- Outer shell of a vacuum oven's door. Datum: the window's middle, on the outer face.
- Window surround: its groove's floor is 245 x 217 mm, corners 33 mm.
- From behind enter a liner of 434 x 396 mm and a sprung pane, whose frames reach 43.7 mm behind the datum.
- Hinge axis: 211.5 mm right, 18 mm behind. Bushes 10 mm across enter from above and below, into blocks welded inside the door; fixed brackets lie 212 mm above and below the datum. From there their legs, 5 mm thick, run 38 mm toward the datum on the cabinet's front, with a 5 mm radius inside the bend.
- Latch: 208.5 mm left, 23 mm up, with a 21 mm spigot through the face. Its cam, 27.5 mm in radius, goes on from behind.
- Room: instruments from 237 mm left, cabinet edge 234 mm right, cabinet front 60 mm behind.
- Loads: pane springs 177 N, at most 306 N, on two stiffeners welded behind the face; panes 4.1 kg; 70 N down on the free edge.
- Wiped with alcohol. 1,000 a year; no press dies.

Without press dies, a laser-cut blank bent on a brake gives a stiff tray. I use 1.5 mm DC01, which bends to a radius of one thickness and welds well, with powder coat against wiping.

The face is 458 x 420 mm, leaving 2 mm to each bracket. Flanges 48 mm deep hide the pane's frames. The rear corner by the hinge then swings on a radius of √(17.5² + 30²) = 35 mm, clear of the cabinet, 42 mm from the axis, and of the brackets' legs, 37 mm from it. The tightest place is the radius inside the brackets' bends, which leaves 0.9 mm.

The flanges' rear edges are turned in by 10 mm, which stiffens them. The opening between these lips is 438 x 400 mm, so the liner passes with 2 mm all round. The lips stop 64 mm from the corners, where they would meet the brake's punch as it bends the next flange. At the latch, 55 mm of lip is cut away to let the cam in.

Holes of 10.5 mm in the top and bottom flanges clear the bushes.

CAD program (FreeCAD, mm):

```python
"""Door pan. Its face is on z = 0, with the flanges below."""

import FreeCAD as App
import Part
from FreeCAD import Vector

CAB_H = 440
FOOT_H = 20
SHEET_T = 1.5
MID_Z = FOOT_H + CAB_H / 2
CX = 63.5  # middle of chamber, door and window
DOOR_W, DOOR_H = 458, 420
DOOR_Y, DOOR_D, DOOR_LIP, DOOR_LIP_END = -60, 48, 10, 64  # the lips end short of the corners, clear of the brake's punch
WINDOW_W, WINDOW_H, WINDOW_R = 239, 211, 30
SKIN_GROOVE = 3
PIVOT_X, PIVOT_Y = 275, -42
PIN_D = 8
LATCH_X = -145
LATCH_Z = 263
BOSS_SPIGOT = 21
CAM_R = 27.5
ORIGIN, Z_AXIS = Vector(0, 0, 0), Vector(0, 0, 1)


def folded(points, t, width):
    """Sheet with square bends, centred on the XZ plane: the metal lies left of the line through the (x, z) points; inside radius t."""
    line = [Vector(x, 0, z) for x, z in points]
    left = [Vector(a.z - b.z, 0, b.x - a.x).normalize() for a, b in zip(line, line[1:])]
    sides = []
    for r in (2 * t, t):  # outside, then inside
        side = []
        start = line[0] + left[0] * (2 * t - r)
        for p, m, n in zip(line[1:], left, left[1:]):
            centre = p + (m + n) * (2 * t)
            a, b = centre - m * r, centre - n * r
            middle = centre - (m + n).normalize() * r
            side += [Part.makeLine(start, a), Part.Arc(a, middle, b).toShape()]
            start = b
        side.append(Part.makeLine(start, line[-1] + left[-1] * (2 * t - r)))
        sides.append(side)
    outside, inside = sides
    first_end = Part.makeLine(line[0] + left[0] * t, line[0])
    last_end = Part.makeLine(line[-1], line[-1] + left[-1] * t)
    section = Part.Face(Part.Wire(outside + [last_end] + inside[::-1] + [first_end]))
    section.translate(Vector(0, -width / 2, 0))
    return section.extrude(Vector(0, width, 0))


t, w, h = SHEET_T, DOOR_W / 2, DOOR_H / 2
sheets = []
for angle, half, width in ((0, w, DOOR_H), (90, h, DOOR_W)):
    sheet = folded([(half, -DOOR_D), (half, 0), (-half, 0), (-half, -DOOR_D)], t, width - 4 * t)
    sheets.append(sheet.rotated(ORIGIN, Z_AXIS, angle))

# the flanges run on to close the corners
flange_w, flange_h = DOOR_W - 2 * t - 0.4, DOOR_D - 3 * t
for y in (-h, h - t):
    sheets.append(Part.makeBox(flange_w, t, flange_h, Vector(-flange_w / 2, y, -DOOR_D)))
for x in (-w, w - t):
    sheets.append(Part.makeBox(t, DOOR_H, flange_h, Vector(x, -h, -DOOR_D)))
pan = sheets[0].multiFuse(sheets[1:]).removeSplitter()

# their edges are turned in, between reliefs
for angle, half, length in ((0, w, DOOR_H - 2 * DOOR_LIP_END), (90, h, DOOR_W - 2 * DOOR_LIP_END)):
    relief = Part.makeBox(2 * half, length + 2 * t, 6 * t, Vector(-half, -length / 2 - t, -DOOR_D - 3 * t))
    pan = pan.cut(relief.rotated(ORIGIN, Z_AXIS, angle))
    lip = folded([(half - DOOR_LIP, -DOOR_D), (half, -DOOR_D), (half, DOOR_LIP - DOOR_D)], t, length)
    pan = pan.multiFuse([lip.rotated(ORIGIN, Z_AXIS, a) for a in (angle, angle + 180)]).removeSplitter()

# way in for the cam
pan = pan.cut(Part.makeBox(2 * DOOR_LIP, 2 * CAM_R, 6 * t,
                           Vector(-w - DOOR_LIP, LATCH_Z - MID_Z - CAM_R, -DOOR_D - 3 * t)))

window_w, window_h = WINDOW_W + 2 * SKIN_GROOVE, WINDOW_H + 2 * SKIN_GROOVE
window = Part.makeBox(window_w, window_h, t, Vector(-window_w / 2, -window_h / 2, -t))
window = window.makeFillet(WINDOW_R + SKIN_GROOVE, [e for e in window.Edges if abs(e.Length - t) < 1e-6])
latch = Part.makeCylinder(BOSS_SPIGOT / 2 + 0.1, t, Vector(LATCH_X - CX, LATCH_Z - MID_Z, -t))
pivot = Part.makeCylinder(PIN_D / 2 + 1.25, DOOR_H, Vector(PIVOT_X - CX, -h, DOOR_Y - PIVOT_Y), Vector(0, 1, 0))
for hole in (window, latch, pivot):
    pan = pan.cut(hole)

result = pan.removeSplitter()
Part.show(result)
```
